- Floor plate of a four-wheel classroom robot car. It carries the drives, the line sensor board and the deck above.
- Datum: midway between the axles on the centre line; the nose is at -x.
- Four motor mounts stand on top, each with a foot 16 x 6 mm (long way along x) centred at x ±37.9, y ±20.7, and two M3 threads 10 mm apart along x.
- Four M3 pillars stand at x ±75, y ±18.5.
- The line board lies on top at the nose, with M3 screws at x -86, y ±11.4. Solder pins stick out under it at x -88.5, y ±5. Its sensors hang down ahead of x -93.9.
- Gearboxes on the mounts have their outer sides at y ±42.5. The tyres' inner faces are at y ±48.
- Worst load: 9 N up on one wheel, at y 61.
- Indoors; 5,000 a year.

The plate only has to join flat-footed neighbours, so it is laser-cut from 3 mm acrylic with no tool to pay for.

Its sides run at y ±42.5, flush with the gearboxes, which leaves 5.5 mm to the tyres. The tail ends at x 82. The nose narrows to 32 mm and stops at x -91, 2.9 mm short of the hanging sensors. An open notch 14.6 mm wide in the tip clears the solder pins and leaves about 2.6 mm of acrylic beside each line board hole.

All screw holes are 3.3 mm, for M3 with a little play.

The worst bending is at a motor mount: 9 N x 40.3 mm = 363 N mm. If only the 16 mm strip under that foot worked, less its two holes, the stress would be 363 / (9.4 x 3²/6) = 26 MPa. Acrylic breaks at about 70. The large corners have 8 mm radii, the nose tip 2 mm.

The model, in build123d:

```python
"""Lower deck."""

import math
from build123d import *

SHEET = 3
M3_HOLE = 3.3
AXLE_X = 58.5
GEAR_W = 18.8
MOTOR_HOLE_X = 20.6
BLOCK_T = 6
BLOCK_FOOT_PITCH = 10
DECK_HALF, TAIL_X, TAIL_R = 42.5, 82, 8
BLOCK_X, BLOCK_Y = AXLE_X - MOTOR_HOLE_X, DECK_HALF - GEAR_W - BLOCK_T / 2
LOWER_NOSE = [(-68, DECK_HALF), (-76, 24), (-83, 17), (-91, 16)]
DECK_PILLARS = [(x, y) for x in (-75, 75) for y in (-18.5, 18.5)]
LINE_FRONT = -106
LINE_SCREWS = [(-86, -11.4), (-86, 11.4)]
LINE_SOCKET_X = -88.5
CUT = Mode.SUBTRACT


def both_sides(points):
    return [*points, *((x, -y) for x, y in reversed(points))]


def corners(sketch, points):
    return [v for v in sketch.vertices() if any(math.dist((v.X, v.Y), p) < 0.01 for p in points)]


outline = both_sides([(TAIL_X, DECK_HALF), *LOWER_NOSE])
with BuildPart() as deck:
    with BuildSketch() as plan:
        Polygon(*outline, align=None)
        fillet(corners(plan, both_sides([outline[0], *LOWER_NOSE[:3]])), TAIL_R)
        fillet(corners(plan, both_sides(LOWER_NOSE[3:])), 2)
        with Locations(*DECK_PILLARS, *LINE_SCREWS):
            Circle(M3_HOLE / 2, mode=CUT)
        with GridLocations(2 * BLOCK_X, 2 * BLOCK_Y, 2, 2), GridLocations(BLOCK_FOOT_PITCH, 0, 2, 1):
            Circle(M3_HOLE / 2, mode=CUT)
        with Locations((LINE_FRONT / 2 + LINE_SOCKET_X / 2 + 2, 0)):
            RectangleRounded(19, 14.6, 1.5, mode=CUT)  # room for the line socket's pins
    extrude(amount=SHEET)

result = deck.part
```
